This bracket fixes a servo motor to its machine in coolant spray, holds the shaft's fixed bearing and seal, and centres the stator; 1,500 are needed a year. Measured back from the mounting face, with angles from horizontal, it meets the machine (127 mm square flange, 110 h7 pilot 3 mm high, four 9 mm holes on a 145 mm circle at 45°), a 35 x 7 mm seal from 0, a 52 x 15 mm bearing from 12 mm, a tapped 70 mm clamp ring at 27 mm with four M4 screws from the front, their heads on 7 x 1 mm bonded sealing washers, on a 61 mm circle at 45°, and the stator at 43 mm (116 mm register 3 mm deep, four M6 bolts at 66 mm radius from 30° with tips at 27 mm, 4 mm dowel at 240°). Coil ends fill radii 38.6 to 51.8 mm from 22 mm back; the bearing brings 493 N across and 330 N forward, the stator 27 N m.

Everything here hangs on one axis: pilot, seal, bearing and stator. I cast the bracket in A356 in a gravity die, which suits 1,500 a year, and turn the fits. A 112 mm bore is cut in the same set-up as the bearing seat; held by it, the bracket is turned round for its pilot and seal bore, so they run true.

The flange is 11 mm thick. A 70 mm hub carries the bearing, with four 4 mm ribs out to the wall that stop at 15 mm, 7 mm short of the coil ends. The hub ends at 26.85 mm, so the bearing stands 0.15 mm proud and the clamp ring grips it rather than the hub.

The spigot is 115.9 mm across and 2.5 mm long, so it centres without bottoming. An O-ring groove 1.15 mm deep squeezes a 1.5 mm cord against the stator, and each bolt hole has a small ring seat. The M6 threads are 19 mm deep for bolts that enter 16 mm. The M4 heads sit in 8 mm counterbores, below the mounting face.

The part in build123d (millimetres):

```python
"""Front bracket. Z = 0 is the mounting face and +Z runs back to the stator; as mounted, X is horizontal and Y points up."""

from math import cos, radians, sin, tan
from build123d import *

STATOR_X = 43
HALF = 63.5
LOBE = 40  # half the width of a side, over its two lobes
LOBE_R, LOBE_RUN_OUT = 5, 0.5
DIAGONAL = 64.5  # from the axis to the floor of a corner relief
RELIEF_R = 4
SCREW_CIRCLE_R = 66
BOLT_ANGLE = 30
BOLT_RING_SEAT = (9, 0.75)
DOWEL, DOWEL_ANGLE = (4, 10), 240  # ISO 2338, clocks each bracket to the stator
DOWEL_REAMED = 3.98
DOWEL_DRILL = 3.8
EDGE_BREAK = 0.3  # chamfer where a cut face meets the outside
SIDE_DRAFT, DRAFT, CORE_DRAFT = 0.6, 1, 2
STOCK = 1
LEAD_IN = 0.5
SPIGOT_R, SPIGOT_L, SPIGOT_PLAY = 58, 2.5, 0.05  # play on the radius
DOWEL_DEPTH = DOWEL[1] - SPIGOT_L
CAVITY_R = 55
GRIP_R, GRIP_L = CAVITY_R + STOCK, 15  # bored with a bracket's bearing seat, to hold it by for its other end
CORD, CORD_GROOVE_W, CORD_GROOVE_DEPTH = 1.5, 2, 1.15
JOINT_RING_BORE = 118
JOINT_RING_R = (JOINT_RING_BORE + CORD) / 2
RIB_T = 4
FLANGE_T, FLANGE_CORNER_R = 11, 82.5
FLANGE_HOLE, FLANGE_CIRCLE_R = 9, 72.5
PILOT_R, PILOT_H, PILOT_W = 54.99, 3, 5  # 110 h7 register of the 127 frame
FRONT_FLOOR, FRONT_HUB_R, FRONT_RIB_TOP, FRONT_CORE_R = 9, 35, 15, 13.2
SEAL = (22, 35, 7)  # DIN 3760 bore, outside, width
FRONT_BEARING = (25, 33.6, 52, 15)  # 6205: bore, over the inner ring, outside, width
FRONT_BEARING_X = 12
KEEPER_X = FRONT_BEARING_X + FRONT_BEARING[3]
FRONT_HUB_TOP = KEEPER_X - 0.15  # the outer ring stands proud, so that the keeper clamps it
KEEPER_BORE = 45
KEEPER_CIRCLE_R = 30.5
KEEPER_SCREW_SEAT = 8
KEEPER_COUNTERBORE = 8
BOLT_THREAD_DEPTH, BOLT_COUNTERSINK = 19, 6.6
BEARING_PLAY = 0.01  # H7 seats, on the radius
FRONT_FACE = [(PILOT_R - PILOT_W - 1, -PILOT_H), (PILOT_R - LEAD_IN, -PILOT_H), (PILOT_R, LEAD_IN - PILOT_H),
              (PILOT_R, 0), (FLANGE_CORNER_R + 1, 0)]
SEAL_BORE = [(SEAL[1] / 2 + LEAD_IN, 0), (SEAL[1] / 2, LEAD_IN), (SEAL[1] / 2, SEAL[2]), (14.5, SEAL[2])]
FRONT_SEAT_R = FRONT_BEARING[2] / 2 + BEARING_PLAY
FRONT_BORE = [(FRONT_HUB_R + 2, FRONT_HUB_TOP), (FRONT_SEAT_R + LEAD_IN, FRONT_HUB_TOP), (FRONT_SEAT_R, FRONT_HUB_TOP - LEAD_IN),
              (FRONT_SEAT_R, FRONT_BEARING_X), (KEEPER_BORE / 2, FRONT_BEARING_X), (KEEPER_BORE / 2, 9.5),
              (SEAL_BORE[-1][0], 9.5), SEAL_BORE[-1]]


def joint_face(z, way):
    """The spigot and face that a bracket turns to the stator; way is the direction in which the spigot points."""
    r, top = SPIGOT_R - SPIGOT_PLAY, z + way * SPIGOT_L
    return [(CAVITY_R - 1, top), (r - LEAD_IN, top), (r, top - way * LEAD_IN), (r, z), (76, z)]


def grip_bore(z, way):
    top = z + way * SPIGOT_L
    return [(GRIP_R, top), (GRIP_R, top - way * GRIP_L), (CAVITY_R - 1, top - way * (GRIP_L + 2))]


def polar(r, angle):
    return r * cos(radians(angle)), r * sin(radians(angle))


def circle_of(r, count, first=0):
    return [polar(r, first + k * 360 / count) for k in range(count)]


BOLTS = circle_of(SCREW_CIRCLE_R, 4, BOLT_ANGLE)
DOWEL_AT = polar(SCREW_CIRCLE_R, DOWEL_ANGLE)
FLANGE_HOLES = circle_of(FLANGE_CIRCLE_R, 4, 45)
KEEPER_SCREWS = circle_of(KEEPER_CIRCLE_R, 4, 45)
COARSE_PITCH = {3: 0.5, 4: 0.7, 6: 1}


def half_section(points):
    """A closed contour of (radius, z), ready to revolve about Z."""
    with BuildSketch(Plane.XZ) as contour:
        Polygon(*points, align=None)
    return contour.sketch


def cored_section(points, *roundings):
    """The contour of a cast room; each rounding is a height and the radius of the corners there."""
    with BuildSketch(Plane.XZ) as contour:
        Polygon(*points, align=None)
        for floor, radius in roundings:
            fillet([v for v in contour.vertices() if v.X > 0 and abs(v.Y - floor) < 0.01], radius)
    return contour.sketch


def closed_to(contour, z):
    """A turned contour closed through the air at height z: the metal that the lathe takes off."""
    return half_section([*contour, (contour[-1][0], z), (contour[0][0], z)])


def closed_to_axis(contour):
    return half_section([*contour, (0, contour[-1][1]), (0, contour[0][1])])


def annulus(inner, outer, z=0):
    with BuildSketch(Plane.XY.offset(z)) as ring:
        Circle(outer)
        Circle(inner, mode=Mode.SUBTRACT)
    return ring.sketch


def disc(r, z=0, at=((0, 0),)):
    with BuildSketch(Plane.XY.offset(z)) as discs:
        with Locations(*at):
            Circle(r)
    return discs.sketch


def square(half, z=0, turn=0):
    with BuildSketch(Plane.XY.offset(z)) as shape:
        Rectangle(2 * half, 2 * half, rotation=turn)
    return shape.sketch


def lobed(z=0, inset=0):
    """The body's section with its eight lobes and four corner reliefs; the side flats still trim the lobes."""
    side, lobe = HALF + LOBE_RUN_OUT - inset, LOBE - inset
    foot = (DIAGONAL - inset) / cos(radians(45)) - lobe
    quarter = [Vector(side, lobe), Vector(foot, lobe), Vector(lobe, foot), Vector(lobe, side)]
    with BuildSketch(Plane.XY.offset(z)) as shape:
        Polygon(*[corner.rotate(Axis.Z, 90 * k) for k in range(4) for corner in quarter], align=None)
        fillet(shape.vertices().sort_by_distance((0, 0, 0))[8:], LOBE_R - inset)
        fillet(shape.vertices().sort_by_distance((0, 0, 0))[:8], RELIEF_R + inset)
    return shape.sketch


def ribs(inner, outer, count, z, first):
    with BuildSketch(Plane.XY.offset(z)) as spokes:
        with PolarLocations((inner + outer) / 2, count, first):
            Rectangle(outer - inner, RIB_T)
    return spokes.sketch


def tap_drill_depth(d, depth):
    return depth + 2 * COARSE_PITCH[d]


def tapped_hole(d, depth):
    """A blind coarse thread below z = 0, with the tap drill's hole and point under it."""
    r, floor = (d - COARSE_PITCH[d]) / 2, -tap_drill_depth(d, depth)
    with BuildPart() as hole:
        revolve(half_section([(0, 0), (d / 2, 0), (d / 2, -depth), (r, -depth), (r, floor),
                              (0, floor - r / tan(radians(70)))]), Axis.Z)
    return hole.part


def dowel_hole():
    """A reamed seat below z = 0, with the drill's hole and point under it."""
    r, floor = DOWEL_DRILL / 2, -DOWEL_DEPTH - 1
    with BuildPart() as hole:
        revolve(half_section([(0, 0), (DOWEL_REAMED / 2 + 0.3, 0), (DOWEL_REAMED / 2, -0.3), (DOWEL_REAMED / 2, -DOWEL_DEPTH),
                              (r, -DOWEL_DEPTH), (r, floor), (0, floor - r / tan(radians(70)))]), Axis.Z)
    return hole.part


def face_outline(piece, plane):
    """The outline of the widest face that a piece has in a plane."""
    faces = [face for face in piece.faces().filter_by(plane) if abs(plane.to_local_coords(face.center()).Z) < 0.01]
    return max((face.outer_wire() for face in faces), key=lambda outline: outline.length)


def front_casting():
    length = STATOR_X + 2 * STOCK
    spigot_top = STATOR_X + SPIGOT_L + STOCK
    with BuildPart() as casting:
        extrude(disc(FLANGE_CORNER_R, -STOCK), FLANGE_T + STOCK, taper=DRAFT)
        extrude(lobed(-STOCK), length, taper=SIDE_DRAFT)
        at_flange = casting.edges().filter_by_position(Axis.Z, FLANGE_T - 0.01, FLANGE_T + 0.01)
        fillet(at_flange.sort_by(SortBy.LENGTH)[-1], 1)
        at_flange = casting.edges().filter_by_position(Axis.Z, FLANGE_T - 0.01, FLANGE_T + 0.01)
        fillet(at_flange.sort_by(SortBy.LENGTH)[:-1], 1.5)
        extrude(square(HALF, -STOCK), length, taper=SIDE_DRAFT, mode=Mode.INTERSECT)
        extrude(disc(SPIGOT_R + STOCK, STATOR_X), SPIGOT_L + STOCK, taper=CORE_DRAFT)
        extrude(disc(PILOT_R + STOCK, -STOCK), -PILOT_H, taper=CORE_DRAFT)
        recess = [(0, -PILOT_H - STOCK), (PILOT_R - PILOT_W, -PILOT_H - STOCK), (PILOT_R - PILOT_W - 0.7, 0), (0, 0)]
        revolve(cored_section(recess, (0, 1.5)), Axis.Z, mode=Mode.SUBTRACT)
        # room for the coil ends, round the bearing hub
        lean = tan(radians(CORE_DRAFT))
        room = [(FRONT_HUB_R + 19 * lean, FRONT_FLOOR), (CAVITY_R - 37 * lean, FRONT_FLOOR), (CAVITY_R, spigot_top),
                (0, spigot_top), (0, 0), (FRONT_CORE_R - 13 * lean, 0), (FRONT_CORE_R, FRONT_BEARING_X + STOCK),
                (FRONT_SEAT_R - 1.6, FRONT_BEARING_X + STOCK), (FRONT_SEAT_R - STOCK, KEEPER_X + STOCK), (FRONT_HUB_R, KEEPER_X + STOCK)]
        revolve(cored_section(room, (FRONT_FLOOR, 3), (FRONT_BEARING_X + STOCK, 1.5)), Axis.Z, mode=Mode.SUBTRACT)
        extrude(ribs(FRONT_HUB_R - 2, CAVITY_R + 1, 4, FRONT_FLOOR - 1, 0), FRONT_RIB_TOP - FRONT_FLOOR + 1, taper=3)
    return casting.part


with BuildPart() as bracket:
    add(front_casting())
    revolve(closed_to(FRONT_FACE, -10), Axis.Z, mode=Mode.SUBTRACT)
    revolve(closed_to(joint_face(STATOR_X, 1), STATOR_X + 10), Axis.Z, mode=Mode.SUBTRACT)
    revolve(closed_to(grip_bore(STATOR_X, 1), STATOR_X + 10), Axis.Z, mode=Mode.SUBTRACT)
    revolve(closed_to_axis(SEAL_BORE), Axis.Z, mode=Mode.SUBTRACT)
    revolve(closed_to_axis([(FRONT_BORE[0][0], KEEPER_X + 3), *FRONT_BORE]), Axis.Z, mode=Mode.SUBTRACT)
    extrude(annulus(JOINT_RING_R - CORD_GROOVE_W / 2, JOINT_RING_R + CORD_GROOVE_W / 2, STATOR_X),
            -CORD_GROOVE_DEPTH, mode=Mode.SUBTRACT)
    extrude(disc(FLANGE_HOLE / 2, 0, FLANGE_HOLES), FLANGE_T + 2, mode=Mode.SUBTRACT)
    extrude(disc(4.5 / 2, 0, KEEPER_SCREWS), KEEPER_X, mode=Mode.SUBTRACT)
    extrude(disc(KEEPER_COUNTERBORE / 2, 0, KEEPER_SCREWS), KEEPER_SCREW_SEAT, mode=Mode.SUBTRACT)
    with Locations(*[(x, y, STATOR_X) for x, y in BOLTS]):
        add(tapped_hole(6, BOLT_THREAD_DEPTH), mode=Mode.SUBTRACT)
    extrude(disc(BOLT_RING_SEAT[0] / 2, STATOR_X, BOLTS), -BOLT_RING_SEAT[1], mode=Mode.SUBTRACT)
    extrude(disc(BOLT_COUNTERSINK / 2, STATOR_X - BOLT_RING_SEAT[1], BOLTS), -1, taper=45, mode=Mode.SUBTRACT)
    with Locations((*DOWEL_AT, STATOR_X)):
        add(dowel_hole(), mode=Mode.SUBTRACT)
    # edge breaks: flange, joint face, inside of the pilot, and the mouths of the holes
    for z in (0, STATOR_X):
        chamfer(face_outline(bracket, Plane.XY.offset(z)).edges(), EDGE_BREAK)
    chamfer(bracket.faces().sort_by(Axis.Z)[0].inner_wires()[0].edges(), EDGE_BREAK)
    for z, inward in ((0, 1), (FLANGE_T, -1)):
        extrude(disc(FLANGE_HOLE / 2 + EDGE_BREAK, z, FLANGE_HOLES), inward, taper=45, mode=Mode.SUBTRACT)
    extrude(disc(KEEPER_COUNTERBORE / 2 + EDGE_BREAK, 0, KEEPER_SCREWS), 1, taper=45, mode=Mode.SUBTRACT)

result = bracket.part
```
